A hand router's motor turns the cutter directly, with a four-pole rotor inside six coils. This part carries the coils and their magnetic flux. Sizes are from the motor's axis.

- Rotor: 18 mm across and 22 mm long, running at 13,000 rpm with a gap of 0.4 mm all round.
- Coils: six, 60° apart, each of 30 turns of 0.67 mm wire. A needle lays them from the bore and needs a lane 1.7 mm wide. Wire must not touch bare metal. A moulded insulator, 0.8 mm thick under the wire, covers the teeth at each end of the part.
- Frame: a seat at each end, 35.98 mm across and 2.5 mm deep, centres the part. Two M3 screws run the full length, 18.7 mm to either side of the axis, in 6 mm wide slots of the seats.
- Room: a 37 mm round opening, with slots 6.6 mm wide at the screws.
- Torque: 0.12 N·m.
- Air carries fine wood dust.
- 50,000 a year.

The flux reverses quickly: two pole pairs at 13,000 rpm give 2 x 13,000/60 = 433 Hz. Solid iron would heat up from eddy currents, so the core is a 22 mm stack of stamped 0.35 mm electrical steel sheets. An epoxy coat, not modelled, insulates the slots.

The bore is 18.8 mm, which gives the 0.4 mm gap. Six teeth, 3.6 mm wide, end in 7.4 mm shoes that keep the coils off the rotor. The slot mouths between them are 2.2 mm in bare steel. The needle's lane leaves (2.2 - 1.7)/2 = 0.25 mm a side for the epoxy, so the coat must be no thicker there. Two coil sides put 60 x 0.353 = 21 mm² of copper in a slot of about 54 mm², or 39 %.

Each tooth's flux splits in two behind it, so the ring needs half a tooth, 1.8 mm. It has 2.1 mm at its thinnest.

The outside is 36 mm, a 0.02 mm press in the seats, so the core centres without play. Two ears, 5.4 mm wide, take the screws in 3.3 mm holes. The web round each hole is 1.05 mm, three sheets thick, which still punches cleanly.

The part in CadQuery (millimetres):

```python
"""Stator core."""

import math

import cadquery as cq

CORE_L = 22
ROTOR_D = 18
AIR_GAP = 0.4
STATOR_D, SLOT_R, SLOT_FLAT, TOOTH_W, SHOE_R, SHOE_W = 36, 15.9, 14.9, 3.6, 10.3, 7.4
MOTOR_SCREWS = [(0, -18.7), (0, 18.7)]
EAR_W = 5.4


def spokes(r0, r1, width):
    """Six radial bars from r0 to r1."""
    return (
        cq.Workplane("XY")
        .polarArray((r0 + r1) / 2, 30, 360, 6)
        .rect(r1 - r0, width)
        .extrude(CORE_L)
    )


def stator_slots():
    """The six slots and the bore."""
    hexagon = (
        cq.Workplane("XY")
        .polygon(6, 2 * SLOT_FLAT / math.cos(math.radians(30)))
        .extrude(CORE_L)
    )
    bore = cq.Workplane("XY").circle(ROTOR_D / 2 + AIR_GAP).extrude(CORE_L)
    return (
        cq.Workplane("XY")
        .circle(SLOT_R)
        .extrude(CORE_L)
        .intersect(hexagon)
        .cut(spokes(8, SLOT_R, TOOTH_W))
        .cut(spokes(8, SHOE_R, SHOE_W))
        .union(bore)
    )


ears = (
    cq.Workplane("XY")
    .slot2D(2 * MOTOR_SCREWS[1][1] + EAR_W, EAR_W, 90)
    .extrude(CORE_L)
)

result = (
    cq.Workplane("XY")
    .circle(STATOR_D / 2)
    .extrude(CORE_L)
    .union(ears)
    .cut(stator_slots())
    .faces(">Z")
    .workplane(origin=(0, 0, CORE_L))
    .pushPoints(MOTOR_SCREWS)
    .hole(2 * 1.65)
)
```
